An operator's screen box stands beside a machine on a post that also hides its cables. The post is welded to a base plate whose top is 8 mm above the deck, with a 40 mm cable hole in the middle and M8 cap screws on an 80 mm square. On its upper end, 525 mm above the deck, a turned swivel collar is welded: 84 mm outside at its foot, 50 mm bore. The box's middle is 740 mm above the deck, and people pull on its handles with up to 150 N. Forty are needed a year, for a dry hall.

Stiffness and a clean weld under the collar decide the section. Square steel tube of 60 × 60 × 3, sawn to 517 mm, has its walls 27 to 30 mm from the axis, outside the collar's 25 mm bore radius. Its rounded corners lie 41 mm out, inside the collar's 42 mm. So the whole end bears on the collar and can be welded all round. The walls of a 50 mm tube would fall into the bore at the middle of each side.

A pull of 150 N acts 732 mm above the base plate: 110 N m. The section modulus, less the rounded corners, is 12,000 mm³, so the stress is 9 MPa. The box moves about 150 × 732³ / (3 × 210,000 × 360,000) = 0.26 mm, which feels solid under a finger.

The 54 mm inside passes the cables without a drilled hole. The post is powder coated after welding, with the collar's bore plugged: a coat of 0.06 mm a side would close the swivel's 0.08 mm of play.

The model, in CadQuery:

```python
"""Screen post."""

import cadquery as cq

DECK_Z = 750
TUBE_WALL, TUBE_R = 3, 4
PAD_T = 8
POST_TUBE = 60
POST_TOP = 1275


def oblong(width, depth, r):
    return cq.Sketch().rect(width, depth).vertices().fillet(r)


def box_tube(length, width, depth):
    low, high = length
    bore = (
        cq.Workplane("XY", origin=(0, 0, low))
        .placeSketch(oblong(width - 2 * TUBE_WALL, depth - 2 * TUBE_WALL, TUBE_R - TUBE_WALL))
        .extrude(high - low)
    )
    return (
        cq.Workplane("XY", origin=(0, 0, low))
        .placeSketch(oblong(width, depth, TUBE_R))
        .extrude(high - low)
        .cut(bore)
    )


def square_tube(length, size):
    return box_tube(length, size, size)


post = square_tube((PAD_T, POST_TOP - DECK_Z), POST_TUBE)

result = post
```
